Design the stiff link of a small snap-through truss that works in water of up to 75 °C. It spans 11.09 mm between the middles of two rubber hinges, and from each it receives a bead 1.9 mm thick and 6 mm long, centred 2.44 mm inside the hinge's middle, on a neck 0.8 mm thick. The link carries about 2 N of compression and swings through 78°; the beads are pushed in from the side and must not work their way out again. The yearly need is 80.

Compression is small, so the ends decide the shape. Each is a round socket of 3.8 mm outside diameter with a keyhole for the bead, and a flat web 0.9 mm thick and 7.6 mm wide joins them. Hot, wet PA12 at about 500 MPa would still need some 18 N to buckle that web over 11.09 mm.

I sinter the bar with its keyholes upright, so that they come out round, and drill them to 2.25 mm. The lips stand 1.3 mm apart: the neck passes and the bead doesn't. Each keyhole has a 0.8 mm floor at one side and a countersunk entry at the other. The two open to opposite sides, so the bar is shut in between its own two beads and can't drift off sideways. This also makes both ends alike, so either can go on first.

The model, in build123d:

```python
"""Truss bar. Along Y, from the inner hinge at the origin to the outer one."""

import math
from build123d import *

LEAD_IN = 0.3
SCATTER = 0.25  # of a sintered size, either way
NECK = 0.8
HINGE_WIDTH = 6
HINGE_FREE = 2.7
KEYHOLE, KEY_WALL, LIP = 2.2, 0.8, 0.45
LIP_GAP = NECK + 2 * SCATTER  # as sintered it passes the thickest neck, and stops the smallest bead
BORE = KEYHOLE / 2
SOCKET = BORE + KEY_WALL  # outer radius
LIP_SPREAD = math.degrees(math.asin((LIP_GAP / 2 + LIP) / (BORE + LIP)))
BEAD_AT = HINGE_FREE / 2 + (BORE + LIP) * math.cos(math.radians(LIP_SPREAD))  # from the middle of its hinge
TRUSS_WIDTH = HINGE_WIDTH + 2 * KEY_WALL
OFFSET = 7
REACH = 8.6
BAR, BAR_THICK = math.hypot(OFFSET, REACH), 0.9


def keyhole(flare):
    """The seat of a rubber bead at the origin, open toward Y between two round lips."""
    with BuildSketch() as outline:
        with BuildLine():
            CenterArc((0, 0), BORE, 90 + LIP_SPREAD, 360 - 2 * LIP_SPREAD)
            for way in (1, -1):
                out = Vector(0, 1).rotate(Axis.Z, way * LIP_SPREAD)
                ThreePointArc(out * BORE, out * (BORE + LIP) + out.rotate(Axis.Z, -way * 90) * LIP, out * (BORE + 2 * LIP))
                Line(out * (BORE + 2 * LIP), out * flare)
            CenterArc((0, 0), flare, 90 - LIP_SPREAD, 2 * LIP_SPREAD)
        make_face()
    return outline.sketch


def bead_seat(entry, floor=HINGE_WIDTH / 2, flare=SOCKET + LEAD_IN):
    """The room for a bead along Z: it comes in by a countersink at Z = entry, and stops at Z = -floor."""
    with BuildPart() as part:
        with BuildSketch(Plane.XY.offset(-floor)):
            add(keyhole(flare))
        extrude(amount=floor + entry + KEY_WALL)
        with Locations((0, 0, entry)):
            Cone(BORE - LEAD_IN / 2, BORE + 2.5 * LEAD_IN, 3 * LEAD_IN)
    return part.part


def bar_seats():
    """A bar's keyholes open to opposite sides, so that it is shut in between its two beads, and fits either end first."""
    return [Pos(0, BEAD_AT) * Rot(X=180), Pos(0, BAR - BEAD_AT)]


with BuildPart() as part:
    with Locations((0, BAR / 2)):
        Box(BAR_THICK, BAR - 2 * BEAD_AT, TRUSS_WIDTH)
    with Locations(*bar_seats()):
        Cylinder(SOCKET, TRUSS_WIDTH)
        add(bead_seat(TRUSS_WIDTH / 2), mode=Mode.SUBTRACT)

result = part.part
```
